An actuator behind a boring spindle must move a small pin near the tool's tip. This part links them through the 46 mm hollow shaft.

Zero is the stop face it rests on when drawn back; forward is positive.

- Guide bore: 25 mm, from -34 to 0.
- Front stop: the end of the bar's shank, at 18 mm. The space between the stops is 60 mm wide.
- Bar: 16 mm blind bore from 18 to 314 mm, greased.
- Pin: 8 mm, radial, at 297 mm. It needs 0.3 mm of lift over a 12 mm stroke, and presses back with up to 350 N.
- Actuator: M18 x 1.5 coupling with its shoulder at -795 mm, thread end at -817. An M24 x 1.5 locknut sits near -769.

The actuator pushes or pulls 500 N, and the stops must bear that. The pin must not drive the rod back. It all turns at 200 rpm. Sixty a year.

A cone turns a long stroke into a small lift: 12 mm at 1 in 40 gives the 0.3 mm. The slope, 0.025, is well below greased steel's friction, so the pin cannot push the rod back.

The cone is 20 mm long. Behind it a 15.96 mm land, 30 mm long, runs in the bar's bore and takes the pin's side force. The stem then thins to 15 mm, so only the land needs a close fit.

A 29 mm collar, 6 mm thick, works between the two stops and sets the stroke at 18 - 6 = 12 mm. At full stroke the tip is still 1 mm short of the bore's end.

That greased, blind bore would act as a cylinder. A 5.5 mm hole in the tip and a 3 mm cross hole behind the land let air through to the stem's clearance.

The rod is 42CrMo4, turned between centres, 1,118 mm long. The cone is induction hardened and ground.

The model, in OpenSCAD:

```openscad
// Draw rod.

$fn = 96;
eps = 0.01;

FRONT_CAP_T = 29;
GAP = 1;
NOSE_T = 42;
ADAPTER_L = 90;
SHANK_L = 50;
BAR_L = 260;
FINISH_LAG = 1;
ROD_D = 24;
ROD_STEP_D = 21;
ROD_STEP_L = 15;
ROD_TAIL_D = 18;
ROD_TAIL_L = 22;

// its collar runs between the adapter and the bar's shank
STROKE = 12;
STOP_D = 29;
STOP_L = 6;

// in the adapter
GUIDE_D = 25;
GUIDE_L = 50;
GUIDE_PLAY = 0.1;

// in the bar
ROD_BORE = 16;
STEM_D = 15;
LAND_L = 30;
SLIDE_PLAY = 0.04;

// drawn back, its tip lies so far past the pin's middle
CONE_L = 20;
CONE_SLOPE = 1 / 40;
CONE_PAST = 4;

// vent the bar's blind bore past the greased cone and land
VENT_D = 5.5;
VENT_L = 65;
PORT_D = 3;

NOSE_BACK = FRONT_CAP_T + GAP;
NOSE_FACE = NOSE_BACK + NOSE_T;
BOSS_FACE = NOSE_FACE + ADAPTER_L;
SOCKET_FLOOR = ADAPTER_L - SHANK_L - STROKE - STOP_L;
ROD_AT = NOSE_FACE + SOCKET_FLOOR;
ROD_END = -723;

ROOT_R = 0.5;
FINISHING_RADIAL = -30;
FINISH_AT = BAR_L - FINISH_LAG;
PIN_AT = FINISH_AT + FINISHING_RADIAL;
ROD_L = ROD_AT - ROD_END;
ROD_STEP = ROD_TAIL_L + ROD_STEP_L - ROD_L;
ROD_TAIL = ROD_TAIL_L - ROD_L;
ROD_NECK_D = ROD_TAIL_D - 2.3;
ROD_NECK_L = 3;
ROD_TIP = BOSS_FACE + PIN_AT + CONE_PAST - ROD_AT;
LAND_D = ROD_BORE - SLIDE_PLAY;
LAND_END = ROD_TIP - CONE_L - LAND_L;
PORT_AT = [STEM_D / 2, 0, ROD_TIP - VENT_L + PORT_D];

function toward(a, b, d) = a + (b - a) / norm(b - a) * d;

// [radius, z] points from [diameter, z] corners; a third number chamfers that corner.
function outline(corners) =
    let (n = len(corners), spots = [for (c = corners) [c[0] / 2, c[1]]])
    [for (k = [0 : n - 1])
        each len(corners[k]) == 2
            ? [spots[k]]
            : [for (j = [k + n - 1, k + 1]) toward(spots[k], spots[j % n], corners[k][2])]];

// From the cone to the tail; z = 0 is the back of the collar.
module rod_outside() {
    guide = GUIDE_D - GUIDE_PLAY;
    polygon(outline([
        [0, ROD_TIP],
        [LAND_D - 2 * CONE_L * CONE_SLOPE, ROD_TIP, 1],
        [LAND_D, ROD_TIP - CONE_L],
        [LAND_D, LAND_END],
        [STEM_D, LAND_END - 2],
        [STEM_D, STOP_L],
        [STOP_D, STOP_L, 0.5],
        [STOP_D, 0, 0.5],
        [guide, 0],
        [guide, -GUIDE_L],
        [ROD_D, -GUIDE_L - 2],
        [ROD_D, ROD_STEP, 1],
        [ROD_STEP_D, ROD_STEP],
        [ROD_STEP_D, ROD_TAIL, 0.5],
        [ROD_NECK_D, ROD_TAIL],
        [ROD_NECK_D, ROD_TAIL - ROD_NECK_L],
        [ROD_TAIL_D, ROD_TAIL - ROD_NECK_L, 1],
        [ROD_TAIL_D, -ROD_L, 1],
        [0, -ROD_L]
    ]));
}

// Fillet between the stem and the collar.
module rod_root() {
    translate([STEM_D / 2, STOP_L])
        difference() {
            translate([-eps, -eps]) square(ROOT_R + eps);
            translate([ROOT_R, ROOT_R]) circle(ROOT_R);
        }
}

module rod() {
    difference() {
        rotate_extrude() {
            rod_outside();
            rod_root();
        }
        translate([0, 0, ROD_TIP - VENT_L])
            cylinder(d = VENT_D, h = VENT_L + eps);
        translate([0, 0, PORT_AT[2]])
            rotate([0, 90, 0])
                cylinder(d = PORT_D, h = PORT_AT[0] + eps);
    }
}

rod();
```
